This part joins a wheel drive's motor, its gearbox and the vehicle frame; 120 a year. Take z = 0 at the frame's mounting face, positive toward the wheel.

- **Frame:** 190 bore, 15 deep, which may shrink a few tenths in welding; eight M14 threads on a 230 circle.
- **Motor housing:** 160 bore, 186 outside, end face at z -14, four M6 threads on 173.
- **Ring gear:** 152 bore, 200 outside, end face at z 20; eight M10 screws and two 10 mm dowels on 176 come from its side.
- **Motor shaft:** ball bearing 75 × 16 from z -18 to -2; seal 62 × 8 from z 6.
- **Planet carrier:** 122 across, turning from z 20.5 outward.

Oil fills the wheel side. The wheel puts 3.2 kN upright at z 235, 2.2 kN sideways at 480 radius, and 1,180 N m of torque through the joint.

The fits of frame, motor and gearbox meet here, so they should be turned on one stiff body. I cast it in ductile iron, which brings the stepped shape close to size, and machine the fits, faces and holes.

The plate is 260 across and 20 thick. Its M14 holes lie outside the 200 mm ring gear, so the drive bolts on as a closed unit. At 1,180 N m they share 10.3 kN, carried by friction. Inside, the body is 34 thick where the M10 threads run 21 deep.

The frame pilot is 189.7, which still enters a bore that welding has shrunk. The gear spigot is 151.91 with an O-ring groove against oil. The motor's M6 heads sink into 7 mm counterbores, because the ring gear's face lies over them. A pocket of 128 bore, with its floor at z 18, clears the carrier by 3 mm around and 2.5 mm at its end.

The part in CadQuery (millimetres):

```python
"""Drive flange."""

import math
import cadquery as cq


class Holes:
    """One row of a hole table. kind: drill, flat (bottom), ream or tap; a tapped hole is threaded to depth and drilled to core."""

    def __init__(self, at, way, d, depth, kind="drill", core=0):
        self.at, self.way, self.d, self.depth, self.kind, self.core = at, way, d, depth, kind, core


def circle(d, count, start=0, z=0):
    """Points on a bolt circle."""
    angles = [math.radians(start + 360 * k / count) for k in range(count)]
    return [(d / 2 * math.cos(a), d / 2 * math.sin(a), z) for a in angles]


def level(points, z):
    return [(p[0], p[1], z) for p in points]


DOWN = (0, 0, -1)
COARSE = {3: 0.5, 4: 0.7, 6: 1, 8: 1.25, 10: 1.5, 14: 2, 16: 2}
EDGE = 0.5  # chamfer on turned corners that name no other
CARRIER_R = 61
PILOT_D, MOUNT_PCD, CASE_PCD, MOTOR_PCD = 190, 230, 176, 173  # drive to frame: 190 H8 pilot, eight M14 on 230
PILOT_R = (PILOT_D - 0.3) / 2
SPIGOT_D, STATOR_D, SLIP = 152, 160, 0.09
EASY = 0.01  # play on the radius of a bearing ring that slides home out of sight
FLANGE_Z = 20
RING_END = 136
MOTOR_Z = (-156, -14)
LIP_SEAL_Z = 6
MOUNT_BOLTS, CASE_SCREWS, MOTOR_SCREWS = circle(MOUNT_PCD, 8, 22.5), circle(CASE_PCD, 8, 22.5), circle(MOTOR_PCD, 4, 45)
DOWELS = circle(CASE_PCD, 2)
O_RING_Z, O_RING_ROOT, O_RING_W = (FLANGE_Z + 4, RING_END - 4), SPIGOT_D / 2 - 2, 3.15
O_RING_GROOVES = [[(O_RING_ROOT, z - O_RING_W / 2, z + O_RING_W / 2)] for z in O_RING_Z]
SPIGOT_R, MOTOR_SPIGOT_R = (SPIGOT_D - SLIP) / 2, (STATOR_D - SLIP) / 2
FLANGE = [(37.5 + EASY, -20, 1), (MOTOR_SPIGOT_R, -20), (MOTOR_SPIGOT_R, MOTOR_Z[1]), (PILOT_R, MOTOR_Z[1], 1), (PILOT_R, 0), (130, 0, 1), (130, FLANGE_Z, 1), (SPIGOT_R, FLANGE_Z), (SPIGOT_R, 28, 0.8),
          (CARRIER_R + 3, 28), (CARRIER_R + 3, 18), (31, 18, 1), (31, LIP_SEAL_Z), (26, LIP_SEAL_Z), (26, 1), (33.5, 1), (33.5, -2), (37.5 + EASY, -2)]
FLANGE_HOLES = [Holes(level(MOUNT_BOLTS, FLANGE_Z), DOWN, 15.5, 22), Holes(level(MOTOR_SCREWS, FLANGE_Z), DOWN, 6.6, 36), Holes(level(MOTOR_SCREWS, FLANGE_Z), DOWN, 11, 7, "flat"),
                Holes(level(CASE_SCREWS, FLANGE_Z), DOWN, 10, 21, "tap", 26), Holes(level(DOWELS, FLANGE_Z), DOWN, 10, 12, "ream", 13)]


def broken(profile):
    """The half section with its outside corners chamfered."""
    points = []
    for before, here, after in zip(profile[-1:] + profile, profile, profile[1:] + profile[:1]):
        p = cq.Vector(*here[:2])
        back, on = (cq.Vector(*before[:2]) - p).normalized(), (cq.Vector(*after[:2]) - p).normalized()
        size = here[2] if len(here) > 2 else EDGE * (p.x > 0 and on.cross(back).z > 0.99)
        points += [(q.x, q.y) for q in ((p + back * size, p + on * size) if size else (p,))]
    return points


def turned(profile, grooves=()):
    """A half section revolved about Z; grooves: (root radius, from, to)."""
    body = cq.Workplane("XZ").polyline(broken(profile)).close().revolve(360, (0, 0, 0), (0, 1, 0))
    for root, low, high in grooves:
        body = body.cut(cq.Workplane("XY", origin=(0, 0, low)).circle(200).circle(root).extrude(high - low))
    return body


def drill(body, table):
    """Cuts the holes of a table into the body."""
    for row in table:
        r = row.d / 2
        outline = [(0, -0.5), (r, -0.5), (r, row.depth)]
        if row.core:
            r = (row.d - (COARSE[row.d] if row.kind == "tap" else 0.3)) / 2
            outline += [(r, row.depth), (r, row.core)]
        outline.append((0, outline[-1][1] + (0 if row.kind == "flat" else r * math.tan(math.radians(31)))))
        tool = cq.Workplane("XZ").polyline(outline).close().revolve(360, (0, 0, 0), (0, 1, 0)).val()
        for p in row.at:
            body = body.cut(cq.Workplane(obj=tool.moved(cq.Plane(origin=p, normal=row.way).location)))
    return body


result = drill(turned(FLANGE, O_RING_GROOVES[0]), FLANGE_HOLES)
```
